- Front shell between a robot's column and its screen; holds a camera and the stop button.
- Datum: column's top end, middle of its rear face; x forward, z up.
- Column: widest at x = 8 (108 mm); front flat at x = 28, 64 mm wide.
- Screen bezel: back rim leans back 24°; lowest edge at x = 87, z = 105.
- Rear cover meets it along a seam from (8, ±54, 0) through (18, ±72, 72) to (81, ±115, 120).
- Steel stem inside, front face at x = 12. Screws for 2.9 mm threads come through it at y = ±28, z = 16 and 70, and at y = 0, z = 55.
- Camera: board front at x = 24, screws at y = ±12.5; lens 16.6 mm across, axis z = 32, reaching x = 39.
- Stop button: M16, 21 mm ring, at (44.5, 0, 78.5), facing forward and 38° down; slapped with 150 N.
- No screw may show in front.
- 800 a year.

The shell has to grow from a narrow column to a wide screen in about 120 mm of height. That doubly curved form, with bosses inside, suits moulding at 800 a year. I use ABS with a 3 mm wall.

The lens reaches 11 mm beyond the column's front, so a round swelling 11 mm high, blended into the neck, lets it end flush in a 17 mm hole. Round the button the surface is cut to a flat 23 mm across, on which the 21 mm ring can seat.

All fixings come from behind. Five bosses stand on the stem's front face and take the 2.9 mm screws; two smaller ones carry the camera board. They all point along x, as does the lens hole, so the mould opens straight forward and they need no slides. The button's hole is the exception: it lies 38° to the draw, and drilling it afterwards, at 16.2 mm, is simpler than a slide in the mould.

The part in build123d (millimetres):

```python
"""Chin.

x is forward and z up, as in the brief, but the brief's datum lies at (211, 0, 980) here.
"""

import functools
import math
from build123d import *

PILOT = {2.2: 1.7, 2.9: 2.3, 3.9: 3.1}  # holes for thread-forming screws in ABS
WALL = 3  # mouldings
COLUMN_X = 211
COLUMN_D = 28
RIB_Y = 28
RIB_D = 7
NECK_Z = 980
FACE_X, FACE_Z, FACE_TILT = 277, 1182, 24
FACE_W, FACE_H, FACE_R = 262, 195, 56
BEZEL_D = 20
NECK_SCREW_Z, NECK_PILOT_DEPTH = (996, 1050), (13, 22)
NECK_SEAM = [(219, 54, NECK_Z), (219, 54.5, 992), (219.5, 56.5, 1012), (222, 62, 1033), (229, 72, 1052), (243, 86, 1070), (265, 101, 1086)]
CHIN_FRONT = [(239, 32, NECK_Z), (239, 32, 992), (239, 33, 1012), (241, 36, 1033), (250, 42, 1050), (262, 51, 1065), (278, 62, 1076)]  # edge of the chin's middle band
LENS_Z, LENS_D, DOME_D, DOME_H, DOME_BLEND = 1012, 17, 54, 11, 16
CAMERA_BOSS_Y, CAMERA_X = 12.5, 235
BUTTON_X = 255.5
BUTTON_Z = 1058.5
BUTTON_TILT = 38
BUTTON_HOLE = 16.2
STEM_T = 5
CHIN_SCREW_Z = 1035
CHIN_PILOT = 17
SIDES = (1, -1)
MIN = (Align.CENTER, Align.CENTER, Align.MIN)
MAX = (Align.CENTER, Align.CENTER, Align.MAX)


def sin(degrees):
    return math.sin(math.radians(degrees))


def cos(degrees):
    return math.cos(math.radians(degrees))


def facing(origin, way):
    """A plane at origin that looks along way, with its x axis level."""
    way = Vector(way)
    return Plane(origin, x_dir=(1, 0, 0) if abs(way.Z) > 0.999 else Vector(0, 0, 1).cross(way), z_dir=way)


FACE = facing((FACE_X, 0, FACE_Z), (cos(FACE_TILT), 0, sin(FACE_TILT)))
BEZEL_BACK = FACE.offset(-BEZEL_D)
BUTTON = facing((BUTTON_X, 0, BUTTON_Z), (cos(BUTTON_TILT), 0, -sin(BUTTON_TILT)))
STEM_X = COLUMN_X + RIB_D
NECK_SCREWS = [(side * RIB_Y, z) for side in SIDES for z in NECK_SCREW_Z]


def bezel_corner(angle):
    """The point of the bezel's back edge that lies at angle above level, on a corner."""
    v = math.copysign(FACE_H / 2 - FACE_R, angle)
    return BEZEL_BACK.from_local_coords((FACE_W / 2 - FACE_R + FACE_R * cos(angle), v + FACE_R * sin(angle), 0))


def even(ribs, count):
    """Ribs at even steps, on smooth curves through the given ones."""
    steps = [(b[0] - a[0]).length for a, b in zip(ribs, ribs[1:])]
    rates = [[(q - p) / h for p, q in zip(a, b)] for a, b, h in zip(ribs, ribs[1:], steps)]
    slopes = [rates[0], *([(p * hb + q * ha) / (ha + hb) for p, q in zip(a, b)] for a, b, ha, hb in zip(rates, rates[1:], steps, steps[1:])), rates[-1]]
    out = []
    for i in range(count):
        s, k = i * sum(steps) / (count - 1), 0
        while k < len(steps) - 1 and s > steps[k]:
            s, k = s - steps[k], k + 1
        t, h = s / steps[k], steps[k]
        out.append([a * (1 + 2 * t) * (1 - t) ** 2 + p * (t * (1 - t) ** 2 * h) + b * (t * t * (3 - 2 * t)) + q * (t * t * (t - 1) * h) for a, b, p, q in zip(ribs[k], ribs[k + 1], slopes[k], slopes[k + 1])])
    return out


def rib_loft(ribs, wall, last_way, span):
    """A smooth solid through sections that are two mirrored ribs (start, control, end) joined across; with wall, the room inside. span: how much of each rib is taken, 0 to 1 being all."""
    sections = []
    for k, rib in enumerate(ribs):
        ways = [Vector(0, 0, 1) if k == 0 else last_way if k == len(ribs) - 1 else ribs[k + 1][i] - ribs[k - 1][i] for i in range(3)]
        runs = [rib[1] - rib[0], rib[2] - rib[0], rib[2] - rib[1]]
        inward = [run.cross(way).normalized() * math.copysign(1, rib[0].X - rib[2].X) for run, way in zip(runs, ways)]
        a, c, b = (p - n * wall / (inward[0].dot(inward[1]) if i == 1 else 1) for i, (p, n) in enumerate(zip(rib, inward)))

        def blend(s, t):
            return a * (1 - s) * (1 - t) + c * (s + t - 2 * s * t) + b * s * t

        s, t = span
        left = [blend(s, s), blend(s, t), blend(t, t)]
        right = [Vector(p.X, -p.Y, p.Z) for p in reversed(left)]
        sections.append(Wire([Edge.make_bezier(*left), Edge.make_line(left[2], right[0]), Edge.make_bezier(*right), Edge.make_line(right[2], left[0])]))
    return Solid.make_loft(sections)


def head_side(side):
    """All that lies behind the bezel and ahead of (1) or behind (-1) the neck's seam."""
    corner, top, low = bezel_corner(-45), BEZEL_BACK.from_local_coords((0, FACE_H, 0)), BEZEL_BACK.from_local_coords((0, -FACE_H, 0))
    with BuildPart() as zone:
        with BuildSketch(Plane.XZ):
            with BuildLine():
                seam = Spline(*[(x, z) for x, _, z in NECK_SEAM], (corner.X, corner.Z))
                Polyline(seam @ 1, *([(low.X, low.Z), (low.X, NECK_Z)] if side > 0 else [(top.X, top.Z), (150, top.Z), (150, NECK_Z)]), seam @ 0)
            make_face()
        extrude(amount=FACE_W, both=True)
    return zone.part


def dome(wall=0.0):
    """The swelling round the neck camera."""
    with BuildPart() as swelling:
        with BuildSketch(Plane((COLUMN_X + COLUMN_D - wall, 0, LENS_Z), (1, 0, 0), (0, 0, 1))):
            with BuildLine():
                flank = Spline((DOME_H, LENS_D / 2 + 1.5), (-1, DOME_D / 2), tangents=((-0.5, 1), (-0.35, 1)))
                Polyline(flank @ 1, (-2, DOME_D / 2), (-2, 0), (DOME_H, 0), flank @ 0)
            make_face()
        revolve(axis=Axis((0, 0, LENS_Z), (1, 0, 0)))
    return swelling.part


@functools.cache
def chin_body(wall=0.0):
    """The chin's outer form, or with wall the room inside it."""
    ribs = []
    for start, end in zip([*map(Vector, NECK_SEAM), bezel_corner(-45)], [*map(Vector, CHIN_FRONT), bezel_corner(-90)]):
        across, run = Vector(0, end.Y - start.Y, 0), Vector(end.X - start.X, 0, end.Z - start.Z)
        late = len(ribs) / len(CHIN_FRONT)
        ribs.append((start, start + run * (0.7 + 0.28 * late) + across * (0.25 + 0.15 * late), end))
    ribs = [[p - Vector(0, 0, 10) for p in ribs[0]], *ribs, [p + FACE.z_dir * 12 for p in ribs[-1]]]
    with BuildPart() as body:
        add(rib_loft(even(ribs, 20), wall, FACE.z_dir, (-0.12, 1)))
        add(dome(wall))
        fillet(body.faces().filter_by(GeomType.REVOLUTION).edges().sort_by(SortBy.LENGTH)[-1], DOME_BLEND + wall)
        with Locations(BUTTON.offset(-wall)):  # the button's seat
            Cone(11.5, 17.5, 4, align=MIN, mode=Mode.SUBTRACT)
        add(head_side(1), mode=Mode.INTERSECT)
    return body.part


def chin_bosses():
    with BuildPart() as bosses:
        with Locations(*[facing((STEM_X + STEM_T, y, z), (1, 0, 0)) for y, z in NECK_SCREWS]):
            Cone(3.1, 3.7, 35, align=MIN)
        with Locations(facing((STEM_X + STEM_T, 0, CHIN_SCREW_Z), (1, 0, 0))):
            Cone(3.1, 3.5, 22, align=MIN)
        with Locations(*[facing((CAMERA_X, side * CAMERA_BOSS_Y, LENS_Z), (1, 0, 0)) for side in SIDES]):
            Cone(2.4, 2.7, 18, align=MIN)
    return bosses.part


def chin_moulding():
    with BuildPart() as chin:
        add(chin_body())
        add(chin_body(WALL).cut(chin_bosses()), mode=Mode.SUBTRACT)
        add(chin_bosses() & head_side(-1))
        for z, depth in zip(NECK_SCREW_Z, NECK_PILOT_DEPTH):
            with Locations(*[facing((STEM_X + STEM_T, side * RIB_Y, z), (1, 0, 0)) for side in SIDES]):
                Cone(PILOT[2.9] / 2 + 0.05, PILOT[2.9] / 2 + 0.05 - depth / 100, depth, align=MIN, mode=Mode.SUBTRACT)
        with Locations(facing((STEM_X + STEM_T, 0, CHIN_SCREW_Z), (1, 0, 0))):
            Cone(PILOT[2.9] / 2 + 0.05, PILOT[2.9] / 2 - 0.12, CHIN_PILOT, align=MIN, mode=Mode.SUBTRACT)
        with Locations(*[facing((CAMERA_X, side * CAMERA_BOSS_Y, LENS_Z), (-1, 0, 0)) for side in SIDES]):
            Hole(PILOT[2.2] / 2, 8)
        with Locations(facing((COLUMN_X + COLUMN_D + DOME_H, 0, LENS_Z), (1, 0, 0))):
            Cone(LENS_D / 2, LENS_D / 2 + 0.1, WALL + 1, align=MAX, mode=Mode.SUBTRACT)
    return chin.part


with BuildPart() as chin:
    add(chin_moulding())
    with Locations(BUTTON):
        Hole(BUTTON_HOLE / 2, WALL + 2)

result = chin.part
```
